Walkway beside the bonnet of a ride-on field machine, one on each side, in mirrored positions.

- **Datum:** the middle of a 32 mm upright tube that passes through the walkway; x rearward, y outward, z = 0 on the supports.
- **Cross tubes:** 40 mm wide, at x = 0 and 425. Fixing holes of 3.8 mm at y = −120 and 160 in each.
- **Long tubes:** 25 mm wide, at y = −100 and 60, from x = −150 to the rear cross tube.
- **Edge tube:** at y = 195, its top 5 mm lower.
- **Neighbours:** floor panel at y = −185, rear deck at x = 447. Stay within x = −240 and y = 240.
- **Cables:** up to four of 5 mm come down through the walkway behind the upright, at x = 28 and within y = ±12.
- **Fitting:** the upright is already welded in place.
- **Load:** a person of 900 N on one foot, with muddy boots.
- **Surroundings:** sun, rain, mud.
- 600 pieces a year.

Mud has to fall through and a boot has to hold, so this is an open grating: cells on an 85 × 40 mm pitch between steel bars 20 mm deep and 3 mm thick, welded and then hot-dip galvanised against rain and mud. Polypropylene would not rust and would mould the whole grid in one shot, but plain grades turn brittle in the sun, and its ribs are too weak for a heel. In steel the grating weighs about 4.8 kg, against 0.65 kg in plastic.

The two sides are mirror images. I stand the bars square and put the webs that hold the screw bosses at half height. Both faces are then alike, and the piece turns over to fit the other side, so one welding jig serves all 600. The cross bars run whole, since they carry most of the load; the long bars are cut to fit between them and welded on both sides.

A slot 44 mm wide, open at the front, lets the grating slide forward round the welded upright. It leaves 6 mm on each side for the weld bead of 3 mm or more at the upright's foot. Bars on the plain pitch would leave only 2.5 mm, so the two along the slot stand 3.5 mm further out. Four 12 mm bosses run the full height and take screws into the cross tubes, so tightening does not bend their webs. Welded cross tubes can stand 1 mm off, and so can the bosses of a welded grating. A 5 mm hole would give a 4.8 mm screw only 0.1 mm of play each way; the 7 mm holes give 1.1 mm, so two of them take up 2.2 mm. Washers 15 mm across go under the heads. The outer front corner is cut off at a slant.

The long tubes leave 135 mm of free span between them. The grid's strength under one heel is still to be tested; so far there are only sums. A heel 60 mm wide at mid-span bends a cross bar with 450 × (67.5 − 15) = 23 600 N mm. Over the 230 mm³ of a moulded rib, 4 mm thick in the middle and 3.3 mm at the faces, that would be about 100 MPa, and still 50 if its neighbours took half; polypropylene yields near 30. Over the steel bar's 200 mm³ it is 118 MPa.

At the inner edge, 70 mm past its long tube, a bar sees more, 900 × (70 − 30) / 200 = 180 MPa. At the slanted corner a long bar reaches 83 mm past the front cross tube, and the heel's middle stays 37 mm back from its end: 900 × (83 − 37) / 200 = 207 MPa. Plain S235 steel would leave little over that, so the bars are S355, which yields at 355.

Outside the outer long tube another 150 mm would hang free, because the edge tube lies 5 mm low, and a bar there would see 900 × (150 − 30) / 200 = 540 MPa. I therefore ask the edge tube's designer for a steel strip, 20 mm wide and 5 mm thick, welded along the top of that tube. The free span there is then about 113 mm, less than between the long tubes. Without the strip the outer edge does not hold.

The model, in CadQuery:

```python
"""Side step, welded from steel bars, in the machine's axes: the upright's middle is at x = -1125, y = 785, and z = 0 is at half height, 10 mm above the supports."""

import cadquery as cq

FLOOR_BEARERS = (-1790, -1125, -700)
BEARER_SCREWS = (380, 665, 945)
ARCH_Y = 785
STEP_PLAN, STEP_HIGH, STEP_CELL, STEP_BAR = [(-1340, 603), (-688, 603), (-688, 1007), (-1170, 1007), (-1340, 767)], 20, (85, 40), 3
STEP_SLOT = 44  # clears the weld bead at the upright's foot
BAR_REACH = 1000  # longer than the plan, either way


def both(*values):
    return sorted(s * v for v in values for s in (-1, 1))


step_screws = [(x, y) for x in FLOOR_BEARERS[1:] for y in BEARER_SCREWS[1:]]

(long, wide), half = STEP_CELL, STEP_HIGH / 2
plan = cq.Workplane("XY").polyline(STEP_PLAN).close().extrude(half, both=True)
room = (  # within the edge bars
    cq.Workplane("XY")
    .polyline(STEP_PLAN)
    .close()
    .offset2D(-STEP_BAR, "intersection")
    .extrude(half, both=True)
)
slot_start = STEP_PLAN[0][0] - 10
slot_end = FLOOR_BEARERS[1] + (long - STEP_BAR) / 2
slot = (
    cq.Workplane("XY")
    .moveTo(slot_start, ARCH_Y)
    .rect(slot_end - slot_start, STEP_SLOT, centered=(False, True))
    .extrude(half, both=True)
)

# Middles of the bars, between the edges of the plan; the two along the slot stand off the pitch
bars_x = [FLOOR_BEARERS[1] + (i + 0.5) * long for i in range(-2, 5)]
bars_y = [ARCH_Y + y for y in (*both((STEP_SLOT + STEP_BAR) / 2, 1.5 * wide, 2.5 * wide, 3.5 * wide), 4.5 * wide)]
lengthwise = (
    cq.Workplane("XY")
    .pushPoints([(FLOOR_BEARERS[1], y) for y in bars_y])
    .rect(BAR_REACH, STEP_BAR)
    .extrude(half, both=True)
)
crosswise = (
    cq.Workplane("XY")
    .pushPoints([(x, ARCH_Y) for x in bars_x])
    .rect(STEP_BAR, BAR_REACH)
    .extrude(half, both=True)
)
cells = room.cut(lengthwise).cut(crosswise)

grating = plan.cut(slot).cut(cells)

webs = cq.Workplane("XY").pushPoints(step_screws).rect(20, wide).extrude(STEP_BAR / 2, both=True)  # webs of the bosses
bosses = cq.Workplane("XY").pushPoints(step_screws).circle(12 / 2).extrude(half, both=True)
holes = cq.Workplane("XY").pushPoints(step_screws).circle(7 / 2).extrude(half, both=True)  # play for welded tubes

result = grating.union(webs).union(bosses).cut(holes)
```
